A robot's last joint ends in a cup, 82 mm wide and 12.5 deep, with eight radial M3 screws 7.9 from its seam (22.5°, then every 45°) and a hole for a 3 mm dowel at 0° on radius 37.75. This part joins it to the tool flange, which meets it 36 mm beyond the seam in a 54 mm pilot 1.5 deep, with four M5 screws on radius 21.5 (22.5°, then every 90°) and, on the same radius, a slot for a 4 mm dowel at 157.5°. On spacers at 10.5 mm, a ring board (bore 56, three M2.5 screws on radius 35 at 60°, 180° and 300°) surrounds it, and a light ring 92 × 86 mm begins at 9. A cable with an 8 × 4.2 mm plug comes down the middle to the board, whose socket faces inward at 337.5°, 17.2 mm beyond the seam; its connector's clip needs a 4 mm hole at 90°, 4.5 inside the cup. Peak load is 50 N m; 300 a year.

The load has to pass inside the ring board, so the part is a spigot, a plate and a central boss in one. The spigot, 81.9 mm across and 12 long, fills the cup. Its M3 threads lie at 7.75 mm, 0.15 short of the cup's holes, so the screws pull the seam shut.

The boss is 53.96 mm outside and passes the board with 1 mm a side. Its 28 mm bore leaves 13 mm of wall for the M5 threads. At 5 kN each, four screws hold 4 × 5,000 × 0.15 × 0.0215 = 64 N m by friction, above the peak; the dowel only sets the angle.

A 10 mm hole through the boss's side lets the cable's plug out to the board, since its diagonal is 9 mm. A step 85.8 mm across centres the light ring.

Nearly everything is round and has to run true from joint to tool, so it is turned from 6061-T6 and then drilled and tapped.

The model, in CadQuery:

```python
"""Tool adapter. z = 0 is the seam; the spigot points up into the cup, and the tool's side has negative z. Angles run anticlockwise, seen from the joint."""

import math
import cadquery as cq

LEAD_IN = 0.5  # chamfer on the ends of spigot and boss
EDGE = 0.3  # broken edge
SLIP = 0.02  # a side, on the boss in the flange's pilot
SPIGOT_PLAY = 0.05  # a side, between spigot and cup
PITCH = {2: 0.4, 2.5: 0.45, 3: 0.5, 4: 0.7, 5: 0.8, 6: 1, 8: 1.25, 10: 1.5, 16: 2}
DRILL_POINT = 140


class Coupling:
    """A spigot in a cup, clocked by a dowel, sealed by an O-ring and held by radial screws under a rubber band."""

    def __init__(self, spigot_r, bore_r, rim, depth, screw, screws, dowel):
        self.spigot_r = spigot_r
        self.bore_r = bore_r
        self.rim = rim  # width of the ring at the seam
        self.depth = depth  # length of the spigot
        self.screw = screw
        self.screws = screws
        self.dowel = dowel

    @property
    def floor(self):
        return self.depth + 0.5

    @property
    def screw_z(self):
        return (self.rim + self.floor) / 2

    @property
    def dowel_r(self):
        return (self.spigot_r + self.bore_r) / 2


SMALL = Coupling(spigot_r=41, bore_r=34.5, rim=3, depth=12, screw=3, screws=8, dowel=3)
DOWEL_SEAT = 7  # depth of the dowels in spigot and boss
DOWEL_GRIP = 0.02
CLIP_HOLE = 4
CLIP_Z = 4.5
TOOL_R = 46
TOOL_COLLAR = 9
LIGHT_WALL = 3
TOOL_BOSS_R, TOOL_BOSS, TOOL_BORE_R, TOOL_SCREW_R, TOOL_SCREW_ANGLE = 27, 36, 14, 21.5, 22.5
TOOL_KEY = 4
TOOL_KEY_ANGLE = 157.5
TOOL_WIRE_HOLE = 10
TOOL_WIRE_Z = -18
TOOL_BOARD_R = 35
TOOL_BOARD_ANGLES = (60, 180, 300)


def polar(r, angle):
    return r * math.cos(math.radians(angle)), r * math.sin(math.radians(angle))


def bolt_circle(r, count, start):
    """Places on a circle; start gives the angle of the first."""
    return [polar(r, start + k * 360 / count) for k in range(count)]


def chamfered(profile):
    """The corners of a half section, with each (r, z, chamfer) replaced by the two ends of its chamfer."""
    points = []
    for before, corner, after in zip(profile[-1:] + profile[:-1], profile, profile[1:] + profile[:1]):
        if len(corner) == 2:
            points.append(corner)
            continue
        for other in (before, after):
            share = corner[2] / math.dist(corner[:2], other[:2])
            points.append(tuple(c + (o - c) * share for c, o in zip(corner[:2], other[:2])))
    return points


def turned(profile):
    """A half section, revolved about z."""
    return cq.Workplane("XZ").polyline(chamfered(profile)).close().revolve(360, (0, 0), (0, 1))


def tap_drill(d):
    return round(d - PITCH[d] + 0.01, 1)


def drilled_depth(d, depth):
    return depth + 2.5 * PITCH[d]


def point_length(d):
    return d / 2 / math.tan(math.radians(DRILL_POINT / 2))


def tapped_hole(d, depth):
    """A blind thread, down from z = 0, with the tap drill's hole beyond it."""
    core, bottom = tap_drill(d) / 2, -drilled_depth(d, depth)
    return turned([(0, 0), (d / 2, 0), (d / 2, -depth), (core, -depth), (core, bottom), (0, bottom - point_length(2 * core))])


def dowel_hole(d, depth):
    """A blind reamed hole, down from z = 0, with room under the dowel."""
    return turned([(0, 0), (d / 2 + EDGE, 0), (d / 2, -EDGE), (d / 2, -depth - 1), (0, -depth - 1 - point_length(d))])


def upward(hole):
    """A hole for the tool's side, up from z = 0."""
    return hole.rotate((0, 0, 0), (1, 0, 0), 180)


def radial_hole(d, inner_r, outer_r, z, angle):
    return cq.Workplane("YZ", origin=(inner_r, 0, z)).circle(d / 2).extrude(outer_r - inner_r).rotate((0, 0, 0), (0, 0, 1), angle)


def tool_adapter_profile():
    c, step_r = SMALL, TOOL_R - LIGHT_WALL - 0.1
    return [(TOOL_BORE_R, -TOOL_BOSS), (TOOL_BOSS_R - SLIP, -TOOL_BOSS, LEAD_IN), (TOOL_BOSS_R - SLIP, -TOOL_COLLAR - 1.5), (step_r, -TOOL_COLLAR - 1.5, EDGE), (step_r, -TOOL_COLLAR),
            (TOOL_R, -TOOL_COLLAR), (TOOL_R, 0), (c.spigot_r - SPIGOT_PLAY, 0), (c.spigot_r - SPIGOT_PLAY, c.depth, LEAD_IN), (c.bore_r, c.depth), (c.bore_r, -2), (TOOL_BORE_R, -2, 1)]


def tool_screws():
    return bolt_circle(TOOL_SCREW_R, 4, TOOL_SCREW_ANGLE)


def make_tool_adapter():
    c = SMALL
    adapter = turned(tool_adapter_profile())
    for k in range(c.screws):
        adapter = adapter.cut(radial_hole(c.screw, c.bore_r - 1, c.spigot_r, c.screw_z, (k + 0.5) * 360 / c.screws))
    # a quarter turn from the dowel
    adapter = adapter.cut(radial_hole(CLIP_HOLE, c.bore_r - 1, c.spigot_r, CLIP_Z, 90))
    adapter = adapter.cut(dowel_hole(c.dowel - DOWEL_GRIP, DOWEL_SEAT).translate((c.dowel_r, 0, c.depth)))

    screw_hole = upward(tapped_hole(5, 12))
    for x, y in tool_screws():
        adapter = adapter.cut(screw_hole.translate((x, y, -TOOL_BOSS)))
    key_hole = upward(dowel_hole(TOOL_KEY - DOWEL_GRIP, DOWEL_SEAT))
    adapter = adapter.cut(key_hole.translate((*polar(TOOL_SCREW_R, TOOL_KEY_ANGLE), -TOOL_BOSS)))
    board_hole = upward(tapped_hole(2.5, 6.2))
    for angle in TOOL_BOARD_ANGLES:
        adapter = adapter.cut(board_hole.translate((*polar(TOOL_BOARD_R, angle), -TOOL_COLLAR - 1.5)))

    return adapter.cut(radial_hole(TOOL_WIRE_HOLE, TOOL_BORE_R - 2, TOOL_BOSS_R, TOOL_WIRE_Z, -TOOL_SCREW_ANGLE))


result = make_tool_adapter()
```
